The base of a bench-top dispensing machine needs a front that carries the controls and closes the electrical bay. Measured from mid-width, the foremost edge and the bench, four controls sit in a row at x 108, 158, 208 and 258 on a face tilted up to the operator; the third is a 22 mm emergency stop that reaches 38 mm behind the face, the others are 19 mm buttons. A 28 × 22 mm rocker switch, 6 mm proud, sits at x 238 and a D-sub 9 socket at x −238, both 31 mm up. End sheets close against x ±315 with M4 screws at (back, up) 5.5/63, 39/103 and 39/17; the floor sheet is screwed on 12 mm up, at x 0 and ±150, 25 mm back. The rocker switches the mains, so the panel is earthed: an M4 screw holds the earth wire's terminal, driven down from inside at x 258, 20 mm back, into a thread kept free of paint. The decks start 44 mm back, 110 mm up, and their hooks reach forward to 39 mm with their tops 97 mm up. It gets knocked; 300 a year.

Everything here repeats along one line across the width, so a constant section does the job: a 6063 extrusion sawn to 630 mm. A bent sheet has no thickness to tap for the end screws. In the profile, three solid ribs lie where the end sheets' screws come, and they are tapped M4, 8 mm deep.

The wall is 3 mm. The control face rises 34 mm over 40 mm, about 40 degrees, and the hollow behind it takes the stop button's body. The lower face lies 8 mm behind the nose, so the rocker, 6 mm proud, stays 2 mm inside it and is sheltered from knocks.

The top lip ends at the deck. A small rib under it comes down to 97.2 mm, 0.2 mm above the deck's hooks, with a ramp that leads them in. The windows are routed; the button holes are 19.5 mm and the stop's is 22.5 mm.

The part in OpenSCAD (millimetres):

```openscad
// Front panel.

$fn = 96;
eps = 0.01;

PITCH = 0.7;  // M4
BASE_HALF = 315;
FLOOR_Z = 12;
FLOOR_WALL = 5;
DECK_Z = 110;
NOSE = 44;
FACE_Y = 8;
SLOPE_RUN = 40;
SLOPE_FOOT = 76;
PANEL_WALL = 3;
SLOPE = atan2(DECK_Z - SLOPE_FOOT, SLOPE_RUN);

// Rotations that turn +z to the way a hole is drilled
UP = [0, 0, 0];
BACK = [-90, 0, 0];
INTO_SLOPE = [180 + SLOPE, 0, 0];

// (y, z) or, with a rounded corner, (y, z, radius)
NOSE_LINE = [[FACE_Y, FLOOR_Z, 1], [FACE_Y, 52, 1], [0, 57, 2], [0, SLOPE_FOOT, 3], [SLOPE_RUN, DECK_Z, 3]];
FRONT_PROFILE = concat(NOSE_LINE, [
    [NOSE, DECK_Z], [NOSE, 98], [42, 97.2], [38, 97.2], [38, 98], [30.5, 98], [3, 74.6], [3, 68],
    [11, 68], [11, 17], [34, 17], [34, 22], [NOSE, 22], [NOSE, FLOOR_Z]
]);
NOSE_SCREWS = [[5.5, 63], [39, 103], [39, 17]];
TRAY_SCREWS = [for (x = [-150, 0, 150]) [x, 25]];

BUTTON_Y = 18;
BUTTON_FIRST = 108;
BUTTON_PITCH = 50;
PANEL_SPOTS = [for (k = [0:3]) [BUTTON_FIRST + k * BUTTON_PITCH, BUTTON_Y, SLOPE_FOOT + BUTTON_Y * tan(SLOPE)]];
BUTTONS = [for (k = [0, 1, 3]) PANEL_SPOTS[k]];
STOP = PANEL_SPOTS[2];
ROCKER = [238, FACE_Y, 31];
ROCKER_CUT_OUT = [28, 22];
SOCKET = [-238, FACE_Y, 31];
DSUB_POSTS = 12.5;  // D-sub 9: posts 25 apart
DSUB_CUT_OUT = [20, 11.4];  // IEC 60807-3 shell size E, whose rear shell is 19.3 x 10.7
PANEL_EARTH = [BUTTONS[2][0], 20];

function xy(p) = [p[0], p[1]];
function unit(v) = v / norm(v);

// The points of an arc of radius r that rounds corner p between its neighbours a and b.
function arc(a, p, b, r) =
    let (
        u = unit(a - p),
        v = unit(b - p),
        half = acos(u * v) / 2,
        centre = p + unit(u + v) * r / sin(half),
        start = p + u * r / tan(half) - centre,
        from = atan2(start[1], start[0]),
        sweep = (u[0] * v[1] - u[1] * v[0] < 0 ? 1 : -1) * (180 - 2 * half),
        n = ceil($fn * abs(sweep) / 360)
    )
    [for (i = [0:n]) centre + r * [cos(from + sweep * i / n), sin(from + sweep * i / n)]];

// An outline through (a, b) or, with a rounded corner, (a, b, radius).
module outline(points) {
    n = len(points);
    polygon([
        for (i = [0:n - 1])
            each len(points[i]) == 3
                ? arc(xy(points[(i + n - 1) % n]), xy(points[i]), xy(points[(i + 1) % n]), points[i][2])
                : [points[i]]
    ]);
}

module drilled(points, way, d, deep) {
    for (p = points)
        translate(p) rotate(way) translate([0, 0, -eps])
            cylinder(d = d, h = deep + eps);
}

// A blind thread, with the core hole three pitches deeper.
module tapped(points, way, d, deep) {
    drilled(points, way, d, deep);
    drilled(points, way, d - PITCH, deep + 3 * PITCH);
}

// A rounded opening through the upright face.
module window(spot, size, r) {
    translate(spot + [0, PANEL_WALL + eps, 0])
        rotate([90, 0, 0])
            linear_extrude(PANEL_WALL + 2 * eps)
                offset(r = r) square(size - [2 * r, 2 * r], center = true);
}

difference() {
    translate([-BASE_HALF, 0, 0])
        rotate([90, 0, 90])
            linear_extrude(2 * BASE_HALF) outline(FRONT_PROFILE);

    drilled(BUTTONS, INTO_SLOPE, 19.5, PANEL_WALL + 1);
    drilled([STOP], INTO_SLOPE, 22.5, PANEL_WALL + 1);  // IEC 60947 22 mm operator

    window(ROCKER, ROCKER_CUT_OUT, 2);
    window(SOCKET, DSUB_CUT_OUT, 2);
    drilled([for (s = [-1, 1]) SOCKET + [s * DSUB_POSTS, 0, 0]], BACK, 3, PANEL_WALL + eps);

    for (s = [-1, 1])
        tapped([for (p = NOSE_SCREWS) [s * BASE_HALF, p[0], p[1]]], [0, -s * 90, 0], 4, 8);

    drilled([for (p = concat(TRAY_SCREWS, [PANEL_EARTH])) [p[0], p[1], FLOOR_Z]], UP, 4, FLOOR_WALL + eps);
}
```
